A small friction-braked lift needs its load-carrying top. Measure from the centre of the deck's upper face: x along the length, depth downwards.

- Disc nests bolt to the deck with six M3 screws on a 65 mm circle. Payload 0.1 kg; the face must be flat and smooth.
- A fork, 60.4 mm across, turns on a 3 mm axle, 73.1 mm long, at x = 35, depth 10.6 mm. The axle goes in and comes out at one side.
- Two sliders carry the other end at the same depth, from x = −34.6 to 0.65. Each has a 5.9 mm sleeve at 33.2 to 34.8 mm from the mid-plane and a 7.5 mm screw head out to 36.2 mm. Inboard of the sleeve, from 33.2 mm, is the 7 mm round boss of the link that it is screwed to. They are fitted from outside and must not escape sideways. The heads' rims stop at x = 4.4, with up to 34 N, while each slider bears about 15 N across its path.
- When shut, it rests at depth 18 mm on the rim of a tray 86 × 75 mm in plan, notched in one long wall from x = −30.1 to −6.6, with a 50 N hand on top.
- The brake carries its weight: 35 g at most.
- Indoors, up to 30 °C; one a year.

The weight limit and the flat deck settle most of this part. It is an upturned tray, 86 × 75 × 18 mm, with a 3 mm deck and 4 mm walls, printed in PLA at 15% fill. I estimate 27 g, to be weighed. Printing it deck down gives the nests a smooth face and turns the lips that rest on the sliders upwards, clear of supports.

The full rim takes the leaning hand straight into the tray below, except over the notch, where the strip under one slot spans 23.5 mm. How the deck and the thin strips between slots and rim bear 50 N is to be tested.

Each long wall has inner lips for the sleeve, a 2 mm deep channel for the head, and outer lips on both sides of the slot to keep the head in. An 8 mm gap at the slot's inner end admits the head, and a ramp 1.5 mm long guides it back behind the lips. At full height the head stands in this gap, where no outer lip holds it. There the link's 7 mm boss keeps the slider from escaping: it is too wide for the 6.2 mm opening between the inner lips.

The axle lies in a 3.2 mm bore, blind at one wall, with a glue well at the other. Bosses 3 mm thick centre the fork. The deck holes are 3.4 mm, to clear M3.

The model, in build123d:

```python
"""Platform, modelled deck down as it is printed: z = 0 is the deck's upper face in use, and z is the depth below it."""

from build123d import *

LENGTH = 86
DEPTH = 75
WALL = 4
CORNER_R = 4
PLATFORM_H = 18
DECK = 3
BED_CHAMFER = 0.4
LEAD_IN = 0.3
BOLT_CIRCLE = 65
BOLT_COUNT = 6  # in the deck
DECK_HOLE_D = 3.4
TRACK_DROP = 7.4  # from the rim to the track's middle and the fixed pivot: the rims meet before the links do
TRACK_FROM = -38.5
TRACK_TO = 4.4
CHANNEL_H = 10
LIP_T = 1
OPENING = 6
ENTRY_W = 8
RAMP_T = 0.5  # depth of the lead-in behind the outer lips, where they end at the entry gap
RAMP_L = 1.5
OVERRUN = 0.7  # of the channel at its outer end, so that the head is free when the lift is shut
SUPPORT_ROOM = 0.2  # more opening at the inner lip that is printed on supports and filed flat
PIVOT_X = 35
SIDE_GAP = 3.3  # from the wall to the outer link: room for a nut and its screw's tip
RUNNING_GAP = 0.3
AXLE_SEAT_D = 3.2  # push fit in the printed walls
BLIND_SKIN = 1.6  # left in the front wall at the axle's end
BOSS_W = 6
BOSS_LEAD_IN = 0.8  # guides the fork down between the bosses
WELL_D = 7  # round the axle's rear end, for a dab of hot glue and for pliers
WELL_DEPTH = 2.5
INSIDE_X = LENGTH / 2 - WALL
INSIDE_Y = DEPTH / 2 - WALL
BOSS_T = SIDE_GAP - RUNNING_GAP
TRACK_L = TRACK_TO - TRACK_FROM
ENTRY_X = TRACK_TO - ENTRY_W / 2
FRONT, REAR = -1, 1
ON_BED = (Align.CENTER, Align.CENTER, Align.MIN)


def upright(y):
    """The side-view plane at y; its normal points to the front."""
    return Plane.XZ.offset(-y)


def tray(height, floor, hole_d, rim_lip):
    """An open box with a slider track in each long wall and the seats of a fixed axle.

    rim_lip: whether the track has an outer lip on the side of the rim too.
    """
    track_z = height - TRACK_DROP
    with BuildPart() as box:
        with BuildSketch():
            RectangleRounded(LENGTH, DEPTH, CORNER_R)
            with PolarLocations(BOLT_CIRCLE / 2, BOLT_COUNT):
                Circle(hole_d / 2, mode=Mode.SUBTRACT)
        extrude(amount=height)
        chamfer(box.faces().sort_by(Axis.Z)[0].outer_wire().edges(), BED_CHAMFER)
        with BuildSketch(Plane.XY.offset(floor)):
            Rectangle(2 * INSIDE_X, 2 * INSIDE_Y)
        extrude(amount=height, mode=Mode.SUBTRACT)

        for side in (FRONT, REAR):
            outward = (0, side, 0)
            # Opening between the inner lips, which guide the sleeve
            with BuildSketch(upright(side * INSIDE_Y)):
                with Locations((TRACK_FROM, track_z - OPENING / 2)):
                    Rectangle(TRACK_L, OPENING + SUPPORT_ROOM, align=Align.MIN)
            extrude(amount=LIP_T, dir=outward, mode=Mode.SUBTRACT)
            # Channel for the screw's head; its inner end is the stop at full height
            with BuildSketch(upright(side * (INSIDE_Y + LIP_T))):
                with Locations((TRACK_FROM - OVERRUN, track_z - CHANNEL_H / 2)):
                    Rectangle(TRACK_L + OVERRUN, CHANNEL_H, align=Align.MIN)
            extrude(amount=WALL - 2 * LIP_T, dir=outward, mode=Mode.SUBTRACT)
            # Opening between the outer lips, with the gap that lets the head in
            opening = OPENING if rim_lip else (OPENING + CHANNEL_H) / 2
            with BuildSketch(upright(side * (DEPTH / 2 - LIP_T))):
                with Locations((TRACK_FROM, track_z - OPENING / 2)):
                    Rectangle(TRACK_L, opening, align=Align.MIN)
                with Locations((ENTRY_X, track_z)):
                    Rectangle(ENTRY_W, CHANNEL_H)
            extrude(amount=LIP_T, dir=outward, mode=Mode.SUBTRACT)
            # At full height the head stands in that gap; a ramp leads it back behind the outer lips
            lip_end, lip_y = ENTRY_X - ENTRY_W / 2, side * (DEPTH / 2 - LIP_T)
            with BuildSketch(Plane.XY.offset(track_z)):
                Polygon((lip_end, lip_y), (lip_end, lip_y + side * RAMP_T), (lip_end - RAMP_L, lip_y), align=None)
            extrude(amount=CHANNEL_H / 2, both=True, mode=Mode.SUBTRACT)
            # Boss in the corner that spaces the outer link from the wall, sloped below to print
            wall_y, face_y = side * INSIDE_Y, side * (INSIDE_Y - BOSS_T)
            top, foot = track_z + BOSS_W / 2, track_z - BOSS_W / 2
            with BuildSketch(Plane.YZ.offset(INSIDE_X)):
                Polygon((wall_y, top + BOSS_LEAD_IN), (face_y + side * BOSS_LEAD_IN, top + BOSS_LEAD_IN), (face_y, top),
                        (face_y, foot), (wall_y, foot - BOSS_T), align=None)
            extrude(amount=INSIDE_X - PIVOT_X + BOSS_W / 2, dir=(-1, 0, 0))

        # Axle bore, from a well in the rear wall to a blind end in the front one, with lead-ins
        with Locations(Plane((PIVOT_X, DEPTH / 2, track_z), z_dir=(0, 1, 0))):
            CounterBoreHole(AXLE_SEAT_D / 2, WELL_D / 2, WELL_DEPTH, DEPTH - BLIND_SKIN)
        for mouth_y in (DEPTH / 2 - WELL_DEPTH, BOSS_T - INSIDE_Y):
            with Locations(Plane((PIVOT_X, mouth_y, track_z), z_dir=(0, -1, 0))):
                Cone(AXLE_SEAT_D / 2 + LEAD_IN, AXLE_SEAT_D / 2, LEAD_IN, align=ON_BED, mode=Mode.SUBTRACT)
    return box.part


with BuildPart() as platform:
    add(tray(PLATFORM_H, DECK, DECK_HOLE_D, rim_lip=True))

result = platform.part
```
